- Needed: 400,000 a year, for the gear drives of a small quadcopter.
- Sits on the motor shaft and drives the rotor's gear, dry and open to some dust.
- Motor shaft: 2 mm, with a knurl 2.04 mm across from 4 to 8.2 mm in front of the motor's face (the datum).
- Mating gear: acetal, 70 teeth, module 0.4, 20 degrees, profile shift -0.35, on an axis 16.2 mm away. Its teeth lie from 4.5 to 8 mm and can float 0.3 mm further out.
- Torque 8.5 mN m at 29,000 rpm.
- Free length along the shaft: 2 to 10 mm from the motor's face.

The centres fix the tooth count: 2 x 16.2 / 0.4 = 81, less 70 leaves 11. Eleven teeth would be undercut, and a shift of +0.35 almost removes that. It also balances the gear's -0.35, so the centres stay standard.

Each pinion tooth works 6.4 times as often as a gear tooth, so the pinion is the metal half of the pair. Free-cutting brass C360 turns and hobs quickly and runs dry on acetal. The blank is turned, reamed and parted from bar, then hobbed on its own bore so that the teeth run true to the shaft.

It is 4.5 mm long, from 4 to 8.5 mm, and so covers the gear's 3.5 mm face even when the gear floats. The 2 mm bore presses on the knurl with 0.04 mm of interference, and a 0.3 mm chamfer starts it. Between bore and tooth root 0.84 mm of brass remains.

CAD program (build123d, mm):

```python
"""Pinion. z = 0 is its chamfered end, 4 mm in front of the motor's face; +z points away from the motor."""

import math
from build123d import *

MODULE = 0.4
PINION_TEETH = 11
SHIFT = 0.35
PINION_BACKLASH = 0.03
MOTOR_SHAFT_D = 2
PINION_W = 4.5
PINION_LEAD_IN = 0.3


def gear_outline(teeth, shift, backlash):
    """Involute teeth at 20 degrees, the first on +x."""
    pressure, pitch_r = math.radians(20), MODULE * teeth / 2
    base_r, tip_r, root_r = pitch_r * math.cos(pressure), pitch_r + MODULE * (1 + shift), pitch_r - MODULE * (1.25 - shift)
    involute = lambda angle: math.tan(angle) - angle
    at_pitch = (MODULE * (math.pi / 2 + 2 * shift * math.tan(pressure)) - backlash) / (2 * pitch_r)
    half = lambda r: at_pitch + involute(pressure) - involute(math.acos(min(base_r / r, 1)))
    start_r = max(base_r, root_r)
    radii = (start_r, (start_r + tip_r) / 2, tip_r)
    with BuildSketch() as outline:
        with BuildLine():
            for k in range(teeth):
                point = lambda r, way, tooth=k: (r * math.cos(a := 2 * math.pi * tooth / teeth + way * half(r)), r * math.sin(a))
                ThreePointArc(*(point(r, -1) for r in radii))
                Line(point(tip_r, -1), point(tip_r, 1))
                ThreePointArc(*(point(r, 1) for r in reversed(radii)))
                floor = [point(root_r, 1), point(root_r, -1, k + 1)] if root_r < start_r else []
                Polyline(point(start_r, 1), *floor, point(start_r, -1, k + 1))
        make_face()
    return outline.sketch


with BuildPart() as pinion:
    with BuildSketch():
        add(gear_outline(PINION_TEETH, SHIFT, PINION_BACKLASH))
        Circle(MOTOR_SHAFT_D / 2, mode=Mode.SUBTRACT)
    extrude(amount=PINION_W)
    chamfer(pinion.edges().filter_by(GeomType.CIRCLE).filter_by(lambda edge: edge.is_closed).sort_by(Axis.Z)[0], PINION_LEAD_IN)

result = pinion.part
```
